Design the right wall of an incubator's cabinet, with its outer face 324 mm from the centre line, between a front frame that ends 80 mm behind the cabinet's front face and rear panels whose inner faces lie at 625.5 mm. With heights from the cabinet's lower edge, the floor's upturned edge laps the wall up to 23 mm, a runner for half of a 5 kg electronics drawer lies against it between 812 and 831 mm, with cooling air drawn in just above and below it, and the roof plate, 277 mm wide from the centre line, has its top at 868 mm. The rear panels' screws arrive 292 mm out at 34 and 224 mm and 315 mm out at 830 mm, two more pass through to the runner 286.5 mm out at 806.5 and 822.5 mm, and a 40 mm tube at up to 145 °C, 300 mm back and 719 mm up, must not touch the wall; 1,000 a year.

This wall is a large flat sheet with many openings, so I shear, punch and fold it from 1.5 mm DC01 steel. It does not fit a tumbler; the flat is brushed before folding to break its edges, and the wall is powder coated with the welded body.

The top and rear edges turn in 65 mm. These returns stiffen the sheet, give the roof plate an 18 mm lap for welding and carry the rear panels' screws. The front edge stays plain and starts 0.5 mm behind the frame.

Air enters through two bands of 88 slots, each 14.5 x 3.2 mm: 176 x 44 = 7,700 mm² in all. Between the bands 22 mm stays solid, enough for the runner's 19 mm.

The tube's hole is 52 mm, which leaves 6 mm all round for a sleeve that keeps the hot metal off the paint. Panel screws get 3.3 mm pilot holes; the two that go on into the runner get 4.8 mm.

The part in build123d (millimetres):

```python
"""Right side. x = 0 is the centre line, y = 0 the cabinet's front face and z = 0 the ground, 116 below the cabinet's lower edge."""

from itertools import pairwise
from build123d import *

T = 1.5
PILOT = 3.3
CLEAR = 4.8
HALF, BOTTOM, TOP, SEAM, REAR, RETURN = 324, 116, 986, 80, 625.5, 65
FIT = 0.5  # play where one welded assembly slides over another
FRAME_X, SHELL_TOP = HALF + FIT, TOP - FIT
SLOT_L, SLOT_W, SLOT_PITCH, SLOT_ROW = 14.5, 3.2, 26, 6.4
VENT_Y = 95
VENT_Z = (975, 924)
BACK = REAR + T
TAB_X, RAIL_TAB_X, RAIL_SCREW_Z, COVER_SCREW_X = 117.5, 286.5, (922.5, 938.5), 234.5
PORT_Y = 300
PORT_Z = 835
PORT_HOLE = 52
UP = (0, 0, 0)
AFT = (-90, 0, 180)
LEFT = (0, -90, 0)
RIGHT = (0, 90, 0)
STAND = (Align.CENTER, Align.CENTER, Align.MIN)


def at(x, y, z, turn=UP):
    return Location((x, y, z), turn)


def pair(x, y, z, turn=UP):
    return [at(-x, y, z, LEFT if turn == RIGHT else turn), at(x, y, z, turn)]


def along(places, z, turn=UP):
    return [place * at(0, 0, z, turn) for place in places]


RAIL_SCREWS = [place for z in RAIL_SCREW_Z for place in pair(RAIL_TAB_X, BACK, z, AFT)]
PANEL_SCREWS = pair(315, BACK, 946, AFT) + pair(TAB_X, BACK, 975, AFT) + pair(COVER_SCREW_X, BACK, 916, AFT) + RAIL_SCREWS
LOWER_SCREWS = pair(292, BACK, 340, AFT) + pair(292, BACK, 150, AFT) + pair(COVER_SCREW_X, BACK, 297, AFT)
PORT_RING = at(HALF, PORT_Y, PORT_Z, RIGHT)


def block(x0, x1, y0, y1, z0, z1, mode=Mode.ADD):
    with Locations(((x0 + x1) / 2, (y0 + y1) / 2, (z0 + z1) / 2)):
        Box(abs(x1 - x0), abs(y1 - y0), abs(z1 - z0), mode=mode)


def rod(d, z0, z1, places=(Location(),), mode=Mode.ADD):
    with Locations(*along(places, z0)):
        Cylinder(d / 2, z1 - z0, align=STAND, mode=mode)


def holes(places, d, reach=6):
    rod(d, -reach, reach, places, Mode.SUBTRACT)


def fold(axis, points, t, start, end, r=None):
    """Sheet with square bends, from start to end along axis. The points follow one face, with the metal on their left."""
    plane, way = {"x": (Plane.YZ, (1, 0, 0)), "y": (Plane.XZ, (0, 1, 0)), "z": (Plane.XY, (0, 0, 1))}[axis]
    face, r = [Vector(p) for p in points], r or t
    left = [Vector(a.Y - b.Y, b.X - a.X).normalized() * t for a, b in pairwise(face)]
    back = [p + a + b for p, a, b in zip(face, [Vector(), *left], [*left, Vector()])]
    with BuildSketch(plane) as section:
        Polygon(*face, *back[::-1], align=None)
        for p, q, (a, b) in zip(face[1:], back[1:], pairwise(left)):
            for corner, radius in zip((q, p) if a.cross(b).Z > 0 else (p, q), (r, r + t)):
                fillet(section.vertices().sort_by_distance(corner)[0], radius)
    extrude(Pos(Vector(way) * start) * section.sketch, end - start, dir=way)


def vents(y, z, columns, rows, keep_off=()):
    """A staggered field of slots through the side walls."""
    spots = [(y + (k + row % 2 / 2) * SLOT_PITCH, z - row * SLOT_ROW) for row in range(rows) for k in range(columns - row % 2)]
    with BuildSketch(Plane.YZ) as slots:
        with Locations(*[(u, v) for u, v in spots if all(abs(u - p.position.Y) + abs(v - p.position.Z) > 8 for p in keep_off)]):
            SlotOverall(SLOT_L, SLOT_W)
    extrude(slots.sketch, FRAME_X, both=True, mode=Mode.SUBTRACT)


def make_side():
    with BuildPart() as side:
        fold("y", [(HALF, BOTTOM), (HALF, SHELL_TOP), (HALF - RETURN, SHELL_TOP)], T, SEAM + 0.5, REAR - 2 * T)
        fold("z", [(HALF, SEAM + 0.5), (HALF, REAR), (HALF - RETURN, REAR)], T, BOTTOM, SHELL_TOP - 2 * T)
        block(HALF - RETURN, HALF - 2 * T, REAR - 2 * T, REAR, SHELL_TOP - T, SHELL_TOP)
        for z in VENT_Z:
            vents(VENT_Y, z, 18, 5)
        holes(PANEL_SCREWS + LOWER_SCREWS, PILOT)
        holes(RAIL_SCREWS, CLEAR)
    return side.part


blank = make_side()
with BuildPart() as side:
    add(blank)
    holes([PORT_RING], PORT_HOLE)

result = side.part
```
